Users of an orbital shaker push a 250 ml conical flask straight down into a clamp and pull it straight out, with at most 40 N either way. We need the sprung part that grips the glass, 1,000 a year.

The flask (ISO 1773) is 85 mm across and 140 mm high, with a heel radius of 13 mm and a cone leaning in 17° a side. It stands on a 57 mm disc, 1.5 mm thick, which lies on the middle of this part. An M4 stud in the disc's centre passes down through this part into the perforated tray. A garter spring with 4.5 mm coils runs round the top of the clamp and draws it shut; it must stay in place when the clamp is empty.

Full, the flask weighs about 0.34 kg. At 13.7 m/s² it pulls sideways with 4.7 N in a direction that keeps turning. The clamp is washed, wiped with 70% ethanol and steamed at 121 °C.

The grip must open and close by itself, so the part is a cross of 0.5 mm spring steel 301, laser-cut, formed and polished. Its four arms hold the flask whichever way the load turns. They are 14 mm wide and share one flat sole with a 4.5 mm hole for the stud. The disc covers the sole to 28.5 mm from the axis and the bends start at 30 mm, so the arms flex in their knees.

Each knee has the heel's 13 mm radius and leaves the belly 0.5 mm of room. Above it the arm leans in 18°, one degree more than the glass, so it presses near its top. There the arms stand 36 mm from the axis, and each gives way about 6.5 mm as the 42.5 mm belly passes. The push is estimated at 27 N, or up to 38 N on glass with high friction, and is to be tested.

The tips flare outward to lead the flask in, then curl round the spring with 4.6 mm inside.

CAD program (OpenSCAD, mm):

```openscad
// Large fingers.

$fn = 96;

CLEAR = 4.5;  // M4 screw hole, ISO 273 medium
HEEL = 13;    // of the large flask

belly = 43;
knee = HEEL;
leg = 20;
width = 14;

FINGER_T = 0.5;
LEAN = 18;
CURL_R = 2.3;
CURL = 270;
FLARE = 40;  // each tip turns out before its curl, to lead the flask in
LIP = 2;
eps = 0.01;

function polar(r, a) = r * [cos(a), sin(a)];

function arc(centre, r, start, sweep) =
    let (n = ceil($fn * abs(sweep) / 360))
    [for (i = [0 : n]) centre + polar(r, start + sweep * i / n)];

function reversed(points) = [for (i = [len(points) - 1 : -1 : 0]) points[i]];

knee_at = [belly - knee, knee + FINGER_T];
waist_at = knee_at + polar(knee + FINGER_T + CURL_R, LEAN) + polar(leg, 90 + LEAN);
curl_at = waist_at + polar(LIP, 90 + LEAN - FLARE);

// One face of the strip, t in from its outer face
function face(t) = concat(
    [[0, t]],
    arc(knee_at, knee + FINGER_T - t, -90, 90 + LEAN),
    arc(waist_at, CURL_R + t, 180 + LEAN, -FLARE),
    arc(curl_at, CURL_R + t, 180 + LEAN - FLARE, -CURL)
);

module finger() {
    polygon(concat(face(0), reversed(face(FINGER_T))));
}

module finger_pair() {
    linear_extrude(width, center = true) {
        finger();
        mirror([1, 0]) finger();
    }
}

difference() {
    union() {
        for (a = [0, 90])
            rotate([90, 0, a]) finger_pair();
    }
    translate([0, 0, -eps])
        cylinder(h = FINGER_T + 2 * eps, d = CLEAR);
}
```
